The lower piece of a display rabbit's right ear must turn with a motor and carry a clear blade of 25 mm square bar that leans back 33°. Take the motor's axis as datum. The blade's front edge starts 9 mm ahead of it and 18.5 mm above. The motor's round horn is 14 mm across, with its outer face 4 mm off the body's wall, and has two 1.5 mm pins, 10 mm apart, that stand out 4.5 mm. An M2 screw with a ring of 8.8 mm diameter and 9 mm length holds the ear on from outside. The ear swings 27° back and 63° forward, at up to 0.1 N m; when it is fully back, an arm's corner may stand 10.9 mm behind the axis and 11.3 mm below it. Five a year are wanted, clear right through.

Matching the blade calls for 25 mm square bar in clear cast acrylic, sawn, milled and polished. The top is cut at half the lean, 16.5°, so blade and root meet in a mitre with equal faces for cement.

The root ends 6 mm below the axis. Even so, its rear corner would run into the arm with both fully back; a 3 mm chamfer there leaves about 0.7 mm of clearance.

The horn's seat is 14.3 mm wide and 3.5 mm deep, which keeps the ear 0.5 mm off the wall. As the end is nearer than the seat's radius, the seat runs out through it. Two holes, 1.55 mm wide and 5 mm deep, take the pins in epoxy; at 0.1 N m each bears 10 N. From outside, a 9 mm bore sinks the ring flush, and a 3 mm hole passes the screw.

The part in CadQuery (millimetres):

```python
"""Right ear root: x forward, y up, z outward along the motor's axis, from the inner face."""

import math
import cadquery as cq

BAR = 25  # square section of the limbs, and depth of the torso
FRONT = 9
REAR = FRONT - BAR
HUB_END = 6  # a limb ends this far beyond its axis
EAR_LEAN = 33
EAR_BEND = 18.5
MITRE = BAR * math.tan(math.radians(EAR_LEAN / 2))
EAR_RELIEF = 3  # chamfer at the root's rear corner, which clears the arm when both lie fully back
HORN_D = 14
HORN_PITCH = 10
SEAT_D = HORN_D + 0.3
SEAT_DEPTH = 3.5
PIN_HOLE, PIN_DEPTH = 1.55, 5
HUB_HOLE = 3
RING_D = 9
RING_T = 9
LEAD_IN = 0.3
EAR_ROOT = [(REAR + EAR_RELIEF, -HUB_END), (FRONT, -HUB_END), (FRONT, EAR_BEND), (REAR, EAR_BEND - MITRE), (REAR, EAR_RELIEF - HUB_END)]

reach = SEAT_D / 2 + LEAD_IN
mouth = cq.selectors.BoxSelector((-reach, -reach, -1), (reach, reach, 1), boundingbox=True)

result = (
    cq.Workplane("XY")
    .polyline(EAR_ROOT)
    .close()
    .extrude(BAR)
    # horn seat
    .pushPoints([(0, -HUB_END)])
    .slot2D(2 * HUB_END + SEAT_D, SEAT_D, 90)
    .cutBlind(SEAT_DEPTH)
    .faces("<Z")
    .edges(mouth)
    .chamfer(LEAD_IN)
    # for the horn's pins
    .copyWorkplane(cq.Workplane("XY", origin=(0, 0, SEAT_DEPTH)))
    .rarray(HORN_PITCH, 1, 2, 1)
    .circle(PIN_HOLE / 2)
    .cutBlind(PIN_DEPTH)
    .faces(">Z")
    .workplane(origin=(0, 0, BAR))
    .cboreHole(HUB_HOLE, RING_D, RING_T)
    .faces(">Z")
    .edges("%CIRCLE")
    .chamfer(LEAD_IN)
)
```
